A hinged pipe clamp is drawn shut by a bolt that swings out of the way but never leaves the clamp. 3,000 clamps a year, one bolt in each.

From the axis of its pivot pin:
- The pin is 3.5 mm in diameter and fixed in the clamp's lower lug. The bolt turns on it.
- The slot it swings in is 5.6 mm wide at the pin and narrows to 5.2 mm where the two lugs meet.
- A 1 mm washer sits on the upper lug, at 15 mm when the clamp is shut empty and at up to 22 mm when a joint is being started.
- An M5 × 0.8 wing nut with 7.5 mm of thread bears on the washer, and should engage fully in both cases.
- Pull: 1,000 N.
- Indoor air, handled often.

An eye on a threaded rod is a cold-heading job at this quantity: little metal is cut away, and the thread is rolled. That process sets the sizes. The shank is 4.5 mm wire, about the pitch diameter of M5, so the thread rolls up to 5 mm from the same wire. The eye is an 8 mm ball, 1.8 times the wire, which can be headed, with its sides flattened to 4.8 mm to swing in the slot. It is drilled 3.7 mm, to turn on the 3.5 mm pin.

The thread runs from 10 to 37 mm. At the low end the nut sits at 16 mm, well onto it. At the high end it needs 22 + 1 + 7.5 = 30.5 mm, so 6.5 mm is to spare.

The thread is the weakest section: 1,000 / 14.2 mm² = 70 MPa, against 55 MPa across the eye's 18.2 mm². Stainless 304 carries that easily and stays clean in the hand.

The model, in build123d:

```python
"""Swing bolt."""

from build123d import *

SWING_D = 5
SWING_L = 37
SWING_THREAD = 27
SHANK_D = 4.5
EYE_D, EYE_T, EYE_BORE = 8, 4.8, 3.7
UP = (Align.CENTER, Align.CENTER, Align.MIN)
DOWN = (Align.CENTER, Align.CENTER, Align.MAX)

with BuildPart() as part:
    Sphere(EYE_D / 2, rotation=(90, 0, 0))
    Box(2 * EYE_D, EYE_T, 2 * EYE_D, mode=Mode.INTERSECT)
    Cylinder(SHANK_D / 2, SWING_L - SWING_THREAD, align=UP)
    with Locations((0, 0, SWING_L)):
        Cylinder(SWING_D / 2, SWING_THREAD, align=DOWN)
    Cylinder(EYE_BORE / 2, EYE_D, rotation=(90, 0, 0), mode=Mode.SUBTRACT)

result = part.part
```
